The forearm of our SCARA robot is a cast channel, open above, about 74 mm wide inside. Near the tool end it needs closing, so that it twists less. Datum: elbow axis, x toward the tool, z 0 on the channel's rails.

- Rails: y ±37 to ±46.5, with M4 threads at x 181 and 245, y ±41.5.
- Free length: a bearing cage reaches x 174, a nut housing begins at x 254.
- A motor bridge has two feet that must stand on the bare rails: x 188 to 238, from y ±36 outward. It slides 2 mm either way along x.
- The motor's pulley hub, Ø13, reaches down through the rail plane at x 214.7 and slides with it. The belt runs from it toward smaller x. The pulley's flange turns at z 3.

Hard swings twist the forearm with about 30 N m, or 5 N/mm of shear along each rail. Under a cover, indoors. 1,200 a year.

Closing a channel against twist takes a shear panel, not a thick one. Over a length of 76 mm, 5 N/mm comes to about 400 N a side, which a flat sheet with four M4 screws carries easily. I use 2 mm DC01, laser-cut and zinc plated. It leaves 1 mm under the turning flange, which rules out 3 mm.

The lid runs from x 175 to 251 and across both rails. Two notches, 55 mm long, let the bridge's feet stand on bare metal, with 0.5 mm to spare at each end of their slide. They leave a 10.5 mm tab at each corner for the screws.

An 18 x 30 mm slot clears the pulley hub by 2.5 mm at the sides. It reaches further toward small x, the way in which the motor moves to slacken its belt.

The model, in build123d:

```python
"""Channel lid. It helps to close the forearm's channel into a box, against twist. The feet of the motor bridge (J4_PLATE_X, J4_FOOT) stand in its notches."""

import math
from build123d import *

ARM2 = 300
SHEET = 2
RAIL_Y = 41.5
BELT_PITCH = 3
FIRST_DRIVE = (18, 60, 252, 9)
SECOND_DRIVE = (24, 72, 447, 15)
PLATE_HALF = 47
TENSION_SLOT = 4
J4_PLATE_X = (188, 238)
J4_FOOT = (11, 15)
LID_X, LID_SLOT, LID_GAP = (175, 251), (30, 18), 0.5
LID_SCREWS = [(x, side * RAIL_Y) for x in (181, 245) for side in (-1, 1)]
CLEAR = {3: 3.4, 4: 4.5, 5: 5.5, 6: 6.6}


def centres(drive):
    """The distance between two pulleys on a belt of stock length."""
    small, large, length, _ = drive
    span = length - (small + large) * BELT_PITCH / 2
    return round((span + math.sqrt(span ** 2 - 8 * ((large - small) * BELT_PITCH / math.tau) ** 2)) / 4, 1)


REDUCTION_X = ARM2 - centres(SECOND_DRIVE)
J4_MOTOR_X = REDUCTION_X + centres(FIRST_DRIVE)


def flat_sheet(outline, thick, rounds=(), slots=(), windows=(), cutouts=()):
    """Sheet with round holes (d, places), slots (length, width, places), windows (size, places) and cut-outs (sketch, places)."""
    with BuildPart() as sheet:
        with BuildSketch():
            add(outline)
            for d, places in rounds:
                with Locations(*places):
                    Circle(d / 2, mode=Mode.SUBTRACT)
            for length, width, places in slots:
                with Locations(*places):
                    SlotOverall(length, width, mode=Mode.SUBTRACT)
            for size, places in windows:
                with Locations(*places):
                    RectangleRounded(*size, 1.5, mode=Mode.SUBTRACT)
            for sketch, places in cutouts:
                with Locations(*places):
                    add(sketch, mode=Mode.SUBTRACT)
        extrude(amount=thick)
    return sheet.part


def rounded(x, y, corner):
    """A rectangle from x[0] to x[1] and y[0] to y[1]."""
    with BuildSketch() as outline:
        with Locations((sum(x) / 2, sum(y) / 2)):
            RectangleRounded(x[1] - x[0], y[1] - y[0], corner)
    return outline.sketch


notch = J4_PLATE_X[1] - J4_PLATE_X[0] + TENSION_SLOT + 2 * LID_GAP, 2 * (J4_FOOT[0] + LID_GAP)

result = flat_sheet(rounded(LID_X, (-PLATE_HALF, PLATE_HALF), 4), SHEET, [(CLEAR[4], LID_SCREWS)], [(*LID_SLOT, [(J4_MOTOR_X - TENSION_SLOT, 0)])],
                  [(notch, [(sum(J4_PLATE_X) / 2, side * PLATE_HALF) for side in (-1, 1)])])
```
